Air enters our gas turbine round a flared inner wall ahead of the front bearing. That wall is your part, and it also anchors the rotor lock on the journey.

Datum: the inlet hub's front face, on the shaft axis. The face spans 1,700 to 1,950 mm in diameter and has six M30 threads on 1,790, evenly spaced with one at the top. The air's wall must carry on smoothly from 1,950 mm there to 2,570 mm at 720 mm ahead. At that front end the site bolts on its duct's inner wall with 54 M16 screws on 2,460 mm, evenly spaced with one at the top. Eight M30 bolts, 40 mm long, also sit in that end on the same circle. They take eight of nine places 40 degrees apart; the ninth, level on the left as seen from ahead, lies behind a foot of the lock bar.

Nine site probes, each in a 22 mm hole, pass through the wall 420 mm ahead, midway between the nine inlet struts. These stand every 40 degrees, one of them straight down.

The lock bar is held to the front end by two M30 bolts, 1,195 mm to each side and 160 mm above the axis. It pulls forward with 100 kN in all. Inside, an oil drain needs a free radius of 1,010 mm from 350 mm ahead onward. Outdoor air, no heat. One per machine, 12 a year.

A flared ring over 2.5 m across, with flanges at both ends, is a casting. Ductile iron takes threads well and bears the pull of the lock. At 12 a year a foam pattern used once is enough. The end faces are then turned, the holes drilled and the cone painted.

The outer wall rises at 21 degrees, then at 28. A 2,500 mm radius blends the two, so the air meets no kink between them. The wall is about 50 mm thick and leaves the oil drain its room.

The rear flange is 50 mm thick, with six 33 mm holes. The lock's 100 kN puts 17 kN on each M30 bolt on average, or 30 MPa over 561 mm²; those nearest the lock bar take more.

At the front the wall thickens into a rim 125 mm wide. It gives the lock bar's threads 57 mm of depth, the eight other M30 threads 47 mm and the 54 M16 threads 24 mm. The nine probe holes sit 20 degrees from the struts, so the probes stand in line with the open passages between them.

The model, in CadQuery:

```python
"""Inlet cone. x runs forward along the shaft, with the hub's front face at x = 4900; z is up."""

from math import cos, radians, sin

import cadquery as cq

PITCH = {16: 2, 30: 3.5}  # ISO 261
CLEARANCE = {30: 33}  # ISO 273 medium
NEAR, FAR = SIDES = (-1, 1)


def spaced(count, first=None):
    """Even clock angles from +Y toward +Z; the first is half a step on unless given."""
    return [(180 / count if first is None else first) + 360 * k / count for k in range(count)]


def axial(r, angles):
    """Places round the shaft, on a plane across it."""
    return [(r * cos(radians(a)), r * sin(radians(a))) for a in angles]


CONE_X, CONE_R, CONE_MOUTH_R = 5620, 1285, 1160
HUB_FACE_X = 4900
HUB_FACE_R = 975
HUB_MOUTH_R = 850
INLET_STRUTS = spaced(9, 30)
CONE_BOLTS = axial(HUB_MOUTH_R + 45, spaced(6))
RIM_BOLTS = axial(1230, spaced(9, 20)[:4] + spaced(9, 20)[5:])
RIM_HOLES = axial(1230, spaced(54))  # for the inlet plenum's inner wall
CONE_TAPPINGS = spaced(len(INLET_STRUTS), 10)  # for the site's inlet probes
CONE_SECTION = [
    (HUB_FACE_X, HUB_FACE_R), (5300, 1127), (CONE_X - 20, CONE_R), (CONE_X, CONE_R),
    (CONE_X, CONE_MOUTH_R), (5540, CONE_MOUTH_R), (5490, 1172), (5300, 1075),
    (HUB_FACE_X + 57.478, 944.842), (HUB_FACE_X + 50, 934),  # a small fillet, drawn as a bevel
    (HUB_FACE_X + 50, HUB_MOUTH_R), (HUB_FACE_X, HUB_MOUTH_R),
]
LOCK_BAR_X = 5890
LOCK_BAR_T = 100
LOCK_WEB_T = 40
LOCK_BACK_X = LOCK_BAR_X - LOCK_BAR_T
LOCK_BAR_GRIP = LOCK_BACK_X + LOCK_WEB_T - CONE_X
LOCK_BAR_BOLTS = [(side * 1195, 160) for side in SIDES]


def tap(part, points, d, depth):
    """A tap drill runs three pitches past its thread."""
    return (
        part.copyWorkplane(cq.Workplane("YZ", origin=(CONE_X, 0, 0)))
        .pushPoints(points)
        .hole(d, depth)
        .pushPoints(points)
        .hole(d - PITCH[d], depth + 3 * PITCH[d])
    )


section = (
    cq.Sketch()
    .polygon(CONE_SECTION + CONE_SECTION[:1])
    .vertices(cq.selectors.NearestToPointSelector((5300, 1127, 0)))
    .fillet(2500)
    .reset()
)
cone = cq.Workplane("XY").placeSketch(section).revolve(360, (0, 0, 0), (1, 0, 0))

cone = (
    cone.copyWorkplane(cq.Workplane("YZ", origin=(HUB_FACE_X + 50, 0, 0)))
    .pushPoints(CONE_BOLTS)
    .hole(CLEARANCE[30], 50)
)
cone = tap(cone, RIM_BOLTS, 30, 40 + 2 * PITCH[30])
cone = tap(cone, RIM_HOLES, 16, 24)
cone = tap(cone, LOCK_BAR_BOLTS, 30, 260 - LOCK_BAR_GRIP + 2 * PITCH[30])

tapping = cq.Workplane("XY", origin=(5320, 0, 1160)).circle(22 / 2).extrude(-100)
for angle in CONE_TAPPINGS:
    cone = cone.cut(tapping.rotate((0, 0, 0), (1, 0, 0), angle - 90))

result = cone
```
